- Closes the outer end of a drone's rear motor pod over the speed controller's wiring, and carries a satellite antenna and a lamp.
- Datum: where motor axis and arm axis cross; x out along the arm, z up.
- The pod is 34 wide with 6 mm corners. Its seam runs from x = 33 level along the top of the motor drum to (x, z) = (27.5, -31.5), then through (23, -12), (7, -1), (7, 15), then level inward to x = 1.
- A lip on the pod stands 3 past the seam, 1.8 inside the outer surface, and takes sealant.
- Screws of 2.2 mm come up through a 2.5 mm shelf, top at z = 15, at (17, ±8).
- The antenna's foot, 49 across, rests at z = 23 on the axis x = 24. Its spigot is 9 across and 2 long; the lead passes through it.
- The lamp, 14 wide and 32 high, looks outward, its middle at z = -4.5.
- Lamp and antenna foot are glued to the cover all round, which holds them and keeps the rain out.
- Rain, spray, sun, vibration. 80 a year.

This is a small box cut off along a stepped seam, with electronics behind it that must stay dry. Sintered PA12 follows the seam without a tool.

The walls are 1.6 mm thick. That leaves 0.2 mm to the pod's lip, all round, for the sealant. The outside continues the pod's section, 34 mm wide with 6 mm corners, and ends in a flat face at x = 33 for the lamp. The lamp's window is 14.3 x 32.3 mm.

The roof is 2 mm thick because the antenna stands on it. A 9.3 mm hole at x = 24 takes the spigot and passes the lead.

Two blocks hang from the roof and join the side walls, down to the shelf at z = 15. They hold 1.7 mm pilot holes for the screws from below, so no screw hole opens to the rain.

The part in CadQuery (millimetres):

```python
"""Rear cover."""

import cadquery as cq

PILOT = {2.2: 1.7, 2.9: 2.3}  # thread-forming screws in nylon
PLAY = 0.3
DRUM_TOP = -31.5
POD_W = 34
POD_SHELF = 15
POD_COVER_SCREWS = [(17, 8), (17, -8)]
POD_COVER_T = 1.6  # the cover lies on a lip all round, bedded in sealant
POD_SEAM = [(27.5, DRUM_TOP), (23, -12), (7, -1), (7, POD_SHELF)]
POD_START, POD_END = 1, 33
LAMP_Z = -4.5
LAMP_W = 14
LAMP_L = 32
GNSS_X = 24
GNSS_Z = 23


def tower(top, inset=0):
    return (
        cq.Workplane("XY", origin=((POD_START + POD_END) / 2, 0, DRUM_TOP))
        .rect(POD_END - POD_START - 2 * inset, POD_W - 2 * inset)
        .extrude(top - DRUM_TOP)
        .edges("|Z")
        .fillet(6 - inset)
    )


def pod_cover(top):
    """The outer end of a pod, with the lamp's window, running up to top."""
    beyond_seam = (
        cq.Workplane("XZ")
        .polyline(POD_SEAM + [(-10, POD_SHELF), (-10, 100), (60, 100), (60, DRUM_TOP)])
        .close()
        .extrude(POD_W / 2 + 1, both=True)
    )
    screw_blocks = (
        cq.Workplane("XY", origin=(0, 0, POD_SHELF))
        .pushPoints([(x, y * 1.28) for x, y in POD_COVER_SCREWS])
        .box(6, 8 * (1.96 - 0.6), 6.5, centered=(True, True, False))
    )
    screw_holes = (
        cq.Workplane("XY", origin=(0, 0, POD_SHELF))
        .pushPoints(POD_COVER_SCREWS)
        .circle(PILOT[2.2] / 2)
        .extrude(6.5)
    )
    window = (
        cq.Workplane("YZ", origin=(POD_END - 3, 0, LAMP_Z))
        .rect(LAMP_W + PLAY, LAMP_L + PLAY)
        .extrude(3)
        .edges("|X")
        .fillet(2)
    )
    return (
        tower(top)
        .intersect(beyond_seam)
        .cut(tower(top - 2, POD_COVER_T))
        .union(screw_blocks)
        .cut(screw_holes)
        .cut(window)
    )


gnss_hole = (
    cq.Workplane("XY", origin=(GNSS_X, 0, GNSS_Z - 3))
    .circle((9 + PLAY) / 2)
    .extrude(3)
)

result = pod_cover(GNSS_Z).cut(gnss_hole)
```
